A ceiling-hung cutting robot must carry its ratings and serial number where a fitter can read them. The plate lies on the flat side of a painted steel column, 220 mm wide with 16 mm corner radii, over four M4 threads that form a rectangle 88 mm across and 78 mm high. It hangs indoors in metal dust and spray at up to 45 °C and carries no load beyond being wiped clean; we need 150 a year.

The plate only has to stay flat and legible, so it is laser-cut from 1 mm aluminium 5052-H32. The column backs it all over, and it needs no stiffness of its own. Tumbling takes the burr off the edge that a cloth and fingers meet, and anodising protects the face from the spray.

At 100 x 90 mm it reaches 6 mm past each hole centre. That leaves 3.75 mm of metal outside the 4.5 mm holes and keeps a 7.6 mm button head 2.2 mm inside the edge. It also stays well within the column's flat, which is 188 mm wide. The corners are rounded to 5 mm, so none stands out to catch a sleeve. The field between the screw heads is left clear for the text. A blank plate would tell the fitter nothing, and ink on top of a sealed face would wear off under the cloth. So the ratings and each robot's own serial number are printed in black dye into the open pores of the fresh anodising, which is then sealed over them.

The part in CadQuery (millimetres):

```python
"""Data plate, drawn in its place on the hanging column.

The origin is on the column's axis at the robot's foot, 140 mm below the plate's middle; +X points out of the plate's face and +Z down to the floor.
"""

import cadquery as cq

CLEAR = {3: 3.4, 4: 4.5, 5: 5.5, 6: 6.6, 8: 9, 10: 11, 16: 18}
COLUMN_X = 250
DATA_PLATE, DATA_PLATE_Z, DATA_HOLES = (100, 90, 1), -140, (88, 78)


def make_data_plate():
    plate = (
        cq.Workplane("YZ", origin=(COLUMN_X / 2, 0, DATA_PLATE_Z))
        .rect(*DATA_PLATE[:2])
        .extrude(DATA_PLATE[2])
        .edges("|X")
        .fillet(5)
    )
    holes = (
        cq.Workplane("YZ", origin=(COLUMN_X / 2, 0, DATA_PLATE_Z))
        .workplane(offset=-1)
        .rarray(*DATA_HOLES, 2, 2)
        .circle(CLEAR[4] / 2)
        .extrude(DATA_PLATE[2] + 2)
    )
    return plate.cut(holes)  # its text is printed into the anodising before sealing, and has no shape


result = make_data_plate()
```
